Two neighbouring columns under an upper floor are braced against sway by crossed flat bars, which can only pull. Something has to keep the columns apart at the top of that bracing, and that is this part. The columns are 150 mm square steel tubes at 2,960 mm centres, and it sits between their facing sides, 3,450 mm over the ground. Sway from a braking stacker loads it with up to 5 kN in compression. The bars run past the outside of the columns, so they don't touch it. Each installation has two such bays, so plan for 20 a year. Dry hall, painted surroundings.

Between the columns' faces there is 2,960 - 150 = 2,810 mm, so that is the length, with square sawn ends welded on.

At 5 kN crushing is no issue; a long thin strut fails by buckling. I use square tube because it is equally stiff both ways. In 60 x 60 x 4 mm the radius of gyration is 22.6 mm and the slenderness 2,810 / 22.6 = 124. With pinned ends it would buckle at roughly 114 kN. A 40 x 40 x 3 tube would come to nearly 190, over the usual limit of 180 for struts.

The 60 mm tube sits well within the 150 mm column face, with room for a weld all round. S235 is enough, since stiffness decides and a stronger steel is no stiffer.

The part in CadQuery (millimetres):

```python
"""Column strut."""

import cadquery as cq

TIE = (60, 60, 4)
COLUMN = (150, 150, 3)
GIRDER_Y = (-1100, 1860, 4820)
BAY = GIRDER_Y[1] - GIRDER_Y[0]


def bar(w, h, wall, length):
    """A length of hollow section to EN 10219, along z."""
    outside = cq.Workplane("XY").rect(w, h).extrude(length).edges("|Z").fillet(2 * wall)
    inside = (
        cq.Workplane("XY")
        .rect(w - 2 * wall, h - 2 * wall)
        .extrude(length)
        .edges("|Z")
        .fillet(wall)
    )
    return outside.cut(inside)


result = bar(*TIE, BAY - COLUMN[0])
```
